The driven rear wheel of our lifter steers on a vertical shaft, which I'd like you to design. Heights are from the floor.

- The wheel fork's top plate, 15 mm thick, has its underside at 310 mm and a 45.3 mm hole.
- Two 32008 taper roller bearings (40 mm bore, 19 mm wide) sit with their outer ends at 337 and 577 mm.
- A seal for a 52 mm shaft runs from 327.5 to 335.5 mm.
- A loose dust cap fills 577 to 595 mm.
- The tiller's block, 40 mm bore, fills 595 to 645 mm. It takes a 12 x 8 x 45 mm parallel key.
- On the block lies a 5 mm washer, 52 mm across with a 20.5 mm hole, under an M20 lock nut.

Bearing play must be adjustable from above. The wheel pushes up with 7 kN and drives or brakes with 1.9 kN at the floor; the operator can put 310 N m on the tiller. Grit and water are usual. 300 a year.

One turned S355 shaft, 367 mm long, weldable to the fork, carries the whole stack. Its 45 mm foot fills the fork plate, with an 8 mm chamfer underneath for a deep weld. Above the plate, a 52 mm collar serves two purposes: the seal runs on it, and its top at 337 mm is the shoulder for the lower bearing.

From there the shaft is 40 mm up to 644 mm, 1 mm below the top of the tiller block. The nut on the M20 end therefore clamps washer, block, cap and upper bearing together and sets the play. It must not go on without the washer: at 30 mm across flats it would drop into the block's 40 mm bore and seat on the shaft.

The keyway is 5 mm deep. At 310 N m the key pushes with 15.5 kN. On the 3 mm by which it stands proud, over 33 mm of flat flank, that is 157 MPa. Bending at the lower bearing is 1.9 kN x 337 mm = 0.64 kN m, or about 100 MPa. The running seats are masked when the fork is coated.

The model, in build123d:

```python
"""Steering stem."""

from build123d import *

LEAD_IN = 0.8  # chamfer on bores, spigots and shaft ends
SEAT_D, SPIGOT_D, COLLAR_D = 40, 45, 52  # bearing seats, foot and collar
FORK_Z = 310
FORK_T = 15
TAPER_T = 19
TAPER_SEAT = 29
STEM_SHOULDER = 337
STEER_TUBE_L = 260
STEER_TUBE_Z = STEM_SHOULDER + TAPER_T - TAPER_SEAT
STEM_TOP = STEER_TUBE_Z + STEER_TUBE_L + TAPER_T - TAPER_SEAT
DUST_CAP_T = 18
BLOCK_T = 50
BLOCK_Z = STEM_TOP + DUST_CAP_T
KEY_W, KEY_H, KEY_L, KEY_SINK = 12, 8, 45, 5  # DIN 6885 for a 40 mm shaft: 157 MPa at 310 N m
KEY_Z = BLOCK_Z + KEY_L / 2 + 1


def turned(*profile):
    """The half section of a round piece, as (radius, z); a corner (radius, z, c) is chamfered."""
    with BuildSketch(Plane.XZ, mode=Mode.PRIVATE) as section:
        Polygon(*[p[:2] for p in profile], align=None)
        for radius, z, size in (p for p in profile if len(p) == 3):
            chamfer(section.vertices().sort_by_distance((radius, z, 0))[0], size)
    return section.sketch


def thread_end(z, length):
    """Profile of an M20 end for a lock nut, with its relief, from a shoulder at z."""
    return [(8, z), (8, z + 4), (10, z + 6), (10, z + length, 1.8), (0, z + length)]


with BuildPart() as stem:
    spigot, seat, top = SPIGOT_D / 2, SEAT_D / 2 - 0.01, BLOCK_Z + BLOCK_T - 1
    collar = [(COLLAR_D / 2, FORK_Z + FORK_T), (COLLAR_D / 2, STEM_SHOULDER, 1.5)]  # the lower seal runs on it
    revolve(turned((0, FORK_Z), (spigot, FORK_Z, 8), (spigot, FORK_Z + FORK_T), *collar, (seat, STEM_SHOULDER), (seat, top, LEAD_IN), *thread_end(top, 33)), Axis.Z)
    with BuildSketch(Plane.YZ.offset(SEAT_D / 2 - KEY_SINK)):
        with Locations((0, KEY_Z)):
            SlotOverall(KEY_L, KEY_W, rotation=90)
    extrude(amount=KEY_H, mode=Mode.SUBTRACT)

result = stem.part
```
